It closes the hood side of a rescue machine's 0.6 kg battery, and carries and latches it; 3,000 a year. Distances run outward from the hood's wall, heights from its two pegs, which are 9 mm thick, 25 mm long and 45 mm each side of the middle. The hood falls from the wall in a curve to 72 mm out and 73 mm down. Two catches on it, 14.8 mm each side, have square faces at 54 mm and tops 58 mm down. Inside lie a 98 x 36 mm circuit board, 6.3 mm out and centred 33 mm up, and seven cells, 21.7 mm thick and 70.4 mm long, which lie crosswise about the middle, the nearest with axes 23.2 mm out. A 10 x 20 mm plug, 43 mm to one side and 35 mm up, passes through, with a 19 x 29 x 3 mm foam seal round it. A 15 x 25 mm shroud on the hood presses on this foam, and ends 0.8 mm out. The case's rim offers a 1 mm step for joining. A gloved finger must release it; the cells demand flame-retardant material.

Cells and a snap latch together ask for a tough, flame-retardant plastic, so it is moulded in PC-ABS V0. All features are drawn along the battery's sliding direction, and the mould needs no slide.

The wall is 2 mm thick and follows the hood's curve with 0.4 mm of play. Its edge drops onto the case's step, where it is welded. Two closed sockets take the pegs. They flare to 15 mm at the mouth, so the battery is guided before its plug meets anything, and their closed walls keep the pegs, which run past the cells' ends with 5.3 mm between, off the cells. Two pads at the far end rest on the hood.

The latch is a leaf 1.9 mm thick and about 30 mm long, in a finger recess. Two barbs, 2.3 mm deep, drop behind the catches, and a pull, which bears on them below the leaf, draws them further in. Their faces lean back along their swing, by 0.3 mm at the tips, so that they can be lifted out. Lifting them takes 20 to 25 N at the tip, worked as a cantilever, which still has to be tried with gloves.

Three bosses hold the board, ribs cradle the cells, and a recess seats the foam.

CAD program (CadQuery, mm):

```python
"""Battery back, placed as in the machine: y runs outward and z up, with the hood's wall at y = 31 and its pegs at z = 506."""

import math
import cadquery as cq

DRAFT = 1  # degrees, on moulded walls
RIB_DRAFT = 0.6
SHUT_OFF = 3  # degrees, where the halves of a mould close on each other
HOOD_LOW, HOOD_TOP = 400, 570
HOOD_PLAN = ((63, 98), (59, 88))  # half width and half length, low and at the top
HOOD_BOW, HOOD_CORNER, HOOD_EDGE_R = 2, 26, 5
BAND_HALF, SEAM_LEAN, SEAM_KNEE, SEAM_END = 30, 0.7, 512, (103, 433)  # the seam round keypad pod and battery
POD_INSET, POD_TOP, POD_SLOPE = 2, 566, 16
KEYPAD_Y = -56
BATTERY_WALL, BATTERY_PLAY = 2, 0.4
BATTERY_STEP, WELD_PLAY = 1, 0.15  # the back lies on a step in the case's rim; it is drawn as welded, without the ridge that melts there
PEG_X = 45
PEG_Z = 506
PEG_D = 9
PEG_L = 25
PEG_PLAY = 0.25
PEG_FLARE = 15
TOE_X, TOE_Y, TOE_W = 28, 84, 6  # two pads under its far end rest on the hood
RECESS_W, RECESS_Y, RECESS_TOP = 40, 63.5, 455.5  # finger recess in its far face, with the latch in it
LATCH_W, LATCH_T, LATCH_Z, LATCH_END = 32, 1.9, 449, 93  # a fingertip lifts it with 25 N, and pulls the battery out by its lip
CATCH_X = 14.8
CATCH_Y = 85
CATCH_FOOT = 434
CATCH_TOP = 448
BARB, BARB_W, BARB_LEAN = 2.3, 2.4, 0.3  # two short barbs behind them, whose faces lean back along their swing
LATCH_LIP_W = LATCH_W - 2 * BARB_W - 2
GASKET = (19, 29)
GASKET_T = 3
GASKET_SQUEEZE = 1
SHROUD_Y = 31.8
PLUG_X = -43
PLUG_Z = 541
PLUG_W = 10
PLUG_H = 20
CELL_D = 21.7
CELL_PITCH = 21.9
CELL_Y, CELL_Z, CELL_COUNT, CELL_RIB_X = 73.2, 535, 7, 22
PACK_BOARD_AT = (37.3, 539)
PACK_HOLES = [(-29, 13), (44, 13), (0, -13)]


def tan(degrees):
    return math.tan(math.radians(degrees))


def drafted(width, height, at, y0, y1, true_at, lean=DRAFT, radius=0):
    """A prism along y, about (x, z), that has this size at the depth true_at, and narrows outward by lean degrees."""
    wide, narrow = (y0, y1) if lean > 0 else (y1, y0)
    grow = (true_at - wide) * tan(lean)
    outline = cq.Sketch().rect(width + 2 * grow, height + 2 * grow)
    if radius:
        outline = outline.vertices().fillet(radius + grow)
    plane = cq.Plane((at[0], wide, at[1]), (1, 0, 0), (0, narrow - wide, 0))
    return cq.Workplane(plane).placeSketch(outline).extrude(y1 - y0, taper=abs(lean))


def across(points, half, centre=0):
    """An outline in y and z, drawn out along x to both sides of the centre."""
    return cq.Workplane("YZ", origin=(centre - half, 0, 0)).polyline(points).close().extrude(2 * half)


def turned(profile, at):
    """A piece from its half section, (radius, y) all round."""
    return cq.Workplane("XY", origin=at).polyline(profile).close().revolve(360, (0, 0, 0), (0, 1, 0))


KEYPAD = cq.Plane(
    (0, KEYPAD_Y, POD_TOP + (KEYPAD_Y + BAND_HALF) * tan(POD_SLOPE)),
    (1, 0, 0),
    (0, -math.sin(math.radians(POD_SLOPE)), math.cos(math.radians(POD_SLOPE))),
)  # in the pod's roof


def hood_plan(z, inset):
    """Four bowed sides with round corners."""
    a, b = (low + (top - low) * (z - HOOD_LOW) / (HOOD_TOP - HOOD_LOW) - inset for low, top in zip(*HOOD_PLAN))
    x, y = a - HOOD_BOW, b - HOOD_BOW
    plan = (
        cq.Workplane("XY", origin=(0, 0, z))
        .moveTo(x, -y)
        .threePointArc((a, 0), (x, y))
        .threePointArc((0, b), (-x, y))
        .threePointArc((-a, 0), (-x, -y))
        .threePointArc((0, -b), (x, -y))
        .close()
        .val()
    )
    return plan.fillet2D(HOOD_CORNER - inset, plan.Vertices())


def hood_block(inset, top):
    return cq.Workplane(obj=cq.Solid.makeLoft([hood_plan(z, inset) for z in (HOOD_LOW - inset, top)], True))


def battery_body(inset=0):
    """The keypad's end of the head, turned half round."""
    below_roof = cq.Workplane(KEYPAD).workplane(offset=-inset).rect(400, 400).extrude(-300)
    pod_end = cq.Workplane("XZ", origin=(0, 5 - BAND_HALF, 500)).rect(400, 400).extrude(200)
    return (
        hood_block(POD_INSET + inset, HOOD_TOP + 40)
        .intersect(below_roof)
        .faces(">Z")
        .edges()
        .fillet(HOOD_EDGE_R - inset)
        .intersect(pod_end)
        .rotate((0, 0, 0), (0, 0, 1), 180)
    )


def seam(grow):
    """Seen along x, the battery's half of the hood's middle band and skirt; the battery lies outside it."""
    top, knee = (BAND_HALF, HOOD_TOP + 20), (BAND_HALF + (HOOD_TOP + 20 - SEAM_KNEE) * tan(SEAM_LEAN), SEAM_KNEE)
    chord = math.atan2(SEAM_END[1] - knee[1], SEAM_END[0] - knee[0])
    way = 2 * chord - math.radians(SEAM_LEAN - 90)  # in which the arc ends
    return (
        cq.Workplane("YZ", origin=(-100, 0, 0))
        .moveTo(0, top[1])
        .lineTo(*top)
        .lineTo(*knee)
        .tangentArcPoint(SEAM_END, relative=False)
        .lineTo(SEAM_END[0] + 40 * math.cos(way), SEAM_END[1] + 40 * math.sin(way))
        .lineTo(150, HOOD_LOW - 30)
        .lineTo(0, HOOD_LOW - 30)
        .close()
        .offset2D(grow, "intersection")
        .extrude(200)
    )


def round_plug(width, height, y0, y1, lean):
    """A prism along y about the battery's plug, true at y0."""
    return drafted(width, height, (PLUG_X, PLUG_Z), y0, y1, y0, lean, 1.5)


def on_pegs(profile):
    """A half section (radius, y from the hood's wall), turned about each peg's axis."""
    return [turned(profile, (flank * PEG_X, BAND_HALF + 1, PEG_Z)) for flank in (1, -1)]


def peg_radius(y):
    return PEG_D / 2 - y * tan(RIB_DRAFT)


CELLS = [(CELL_Y - k % 2 * CELL_PITCH * math.sqrt(3) / 2, CELL_Z - k * CELL_PITCH / 2) for k in range(CELL_COUNT)]  # y, z, in series from the top
GASKET_Y = SHROUD_Y - GASKET_SQUEEZE


def cell_ribs(y0, y1, z0, z1, lean):
    right, left = (
        drafted(1.5, z1 - z0, (flank * CELL_RIB_X, (z0 + z1) / 2), y0, y1, (y0 + y1) / 2, lean) for flank in (1, -1)
    )
    cells = cq.Workplane("YZ", origin=(-40, 0, 0)).pushPoints(CELLS).circle((CELL_D + 0.1) / 2).extrude(80)
    return right.union(left).intersect(battery_body(BATTERY_WALL / 2 + 2)).cut(cells)


def finger_recess(grow=0, lean=-RIB_DRAFT):
    return drafted(
        RECESS_W + 2 * grow, 60, (0, RECESS_TOP + grow - 30),
        RECESS_Y - 5 * grow, 100, 100 if lean > 0 else RECESS_Y, lean, 2 + grow,
    )


def recess_core():
    """Cores the recess's end wall out from the hood's side."""
    return drafted(RECESS_W - 1, 60, (0, RECESS_TOP - 30), 50, RECESS_Y - BATTERY_WALL, RECESS_Y, DRAFT, 2)


def peg_sockets(grow=0):
    """Flared, and closed against the cells."""
    r, end = PEG_PLAY / 2 + grow, PEG_L + 0.5 + grow
    return on_pegs([(0, -1), (PEG_FLARE / 2 + grow + 0.2, -1), (PEG_FLARE / 2 + grow, 1), (peg_radius(5) + r, 5 + grow / 2), (peg_radius(end) + r, end), (0, end)])


def gasket_recess(grow=0):
    return round_plug(GASKET[0] + 0.4 + 2 * grow, GASKET[1] + 0.4 + 2 * grow, BAND_HALF, GASKET_Y + GASKET_T + grow, DRAFT)


def latch_plan(width, end, top):
    """A wedge that has this width at the catches, and narrows toward its end."""
    points = [(flank * (width / 2 + (CATCH_Y - y) * tan(SHUT_OFF)), y) for flank, y in ((1, BAND_HALF), (1, end), (-1, end), (-1, BAND_HALF))]
    return cq.Workplane("XY", origin=(0, 0, HOOD_LOW)).polyline(points).close().extrude(top - HOOD_LOW)


def toe_pad(flank):
    points = [(flank * TOE_X + way * (TOE_W / 2 + y * tan(SHUT_OFF)), TOE_Y + y) for way, y in ((1, 0), (1, 40), (-1, 40), (-1, 0))]
    return cq.Workplane("XY", origin=(0, 0, CATCH_FOOT - 15)).polyline(points).close().extrude(30)


def battery_latch():
    """A leaf from the recess's end wall, with a barb at each edge and a lip between them. A pull draws the barbs further in."""
    root, tip = RECESS_Y - 0.1, CATCH_TOP - BARB
    under, top = ([(y, z - (y - root) * tan(lean)) for y in (root, LATCH_END)] for z, lean in ((LATCH_Z, RIB_DRAFT), (LATCH_Z + LATCH_T, 2 * RIB_DRAFT)))
    leaf = [under[0], (LATCH_END - 1.8, under[1][1]), (LATCH_END - 1.6, LATCH_Z - 2.5), (LATCH_END, LATCH_Z - 2.5), top[1], (RECESS_Y, top[0][1]), (RECESS_Y, top[0][1] + 2), (root, top[0][1] + 2)]
    barb = [(CATCH_Y - 8, LATCH_Z + 0.5), (CATCH_Y - 2, tip), (CATCH_Y - BARB_LEAN, tip), (CATCH_Y, CATCH_TOP), (CATCH_Y, LATCH_Z + 0.5)]
    latch = (
        across(leaf, RECESS_W / 2)
        .edges(cq.selectors.NearestToPointSelector((0, RECESS_Y, top[0][1])))
        .fillet(BATTERY_WALL / 2)
    )
    for flank in (1, -1):
        latch = latch.union(across(barb, BARB_W, flank * (CATCH_X + BARB_W / 2)))
    return latch.intersect(latch_plan(LATCH_W, CATCH_Y, RECESS_TOP).union(latch_plan(LATCH_LIP_W, LATCH_END + 1, RECESS_TOP)))


mid_wall = seam(BATTERY_PLAY + 1)
wall_side = seam(BATTERY_PLAY + BATTERY_WALL + 0.05).solids().val()


def at_foot(edge, x0, x1, y0, y1):
    """Whether the edge's middle lies on the wall, within these bounds on either flank."""
    p = edge.positionAt(0.5)
    return x0 <= abs(p.x) < x1 and y0 < p.y < y1 and wall_side.isInside(p)


back = battery_body(BATTERY_STEP + WELD_PLAY).intersect(seam(BATTERY_PLAY + BATTERY_WALL).cut(seam(BATTERY_PLAY)))

# ribs under the cells
back = back.union(cell_ribs(BAND_HALF, CELLS[1][0] - 4, CELLS[-2][1] - 8, CELLS[3][1] + 8, RIB_DRAFT).cut(mid_wall))
back = back.edges().filter(lambda e: at_foot(e, CELL_RIB_X - 2, CELL_RIB_X + 2, BAND_HALF, 50)).fillet(BATTERY_WALL / 2)

# walls of the finger recess
back = back.union(finger_recess(BATTERY_WALL, RIB_DRAFT).intersect(battery_body(BATTERY_WALL + 0.02)).cut(mid_wall))
back = back.edges().filter(lambda e: at_foot(e, 0, RECESS_W / 2 + 4, 50, CATCH_Y)).fillet(BATTERY_WALL / 2)

# walls of the peg sockets and the gasket's recess
for wall in (*peg_sockets(1.8), gasket_recess(1.5)):
    back = back.union(wall.cut(mid_wall))

for flank in (1, -1):
    back = back.union(toe_pad(flank).intersect(battery_body(BATTERY_WALL)).intersect(mid_wall).cut(seam(0.02)))

# posts for the pack's board
for x, z in PACK_HOLES:
    at = (x, PACK_BOARD_AT[0], PACK_BOARD_AT[1] + z)
    post_l = PACK_BOARD_AT[0] - BAND_HALF - 2
    hole_l = post_l + 0.1
    back = back.union(turned([(0, -post_l), (5.6 / 2 + post_l * tan(DRAFT), -post_l), (5.6 / 2, 0), (0, 0)], at))
    back = back.cut(turned([(0, -hole_l), (1.7 / 2 - hole_l * tan(RIB_DRAFT), -hole_l), (1.7 / 2, 0), (0, 0)], at))

back = back.cut(finger_recess().faces("<Y").edges().fillet(BATTERY_WALL / 2))
back = back.cut(recess_core().faces(">Y").edges().fillet(BATTERY_WALL / 2))
for recess in (gasket_recess(), *peg_sockets()):
    back = back.cut(recess)
back = back.cut(round_plug(PLUG_W + 1.2, PLUG_H + 1.2, BAND_HALF, PACK_BOARD_AT[0], DRAFT))
back = back.union(battery_latch())

result = back
```
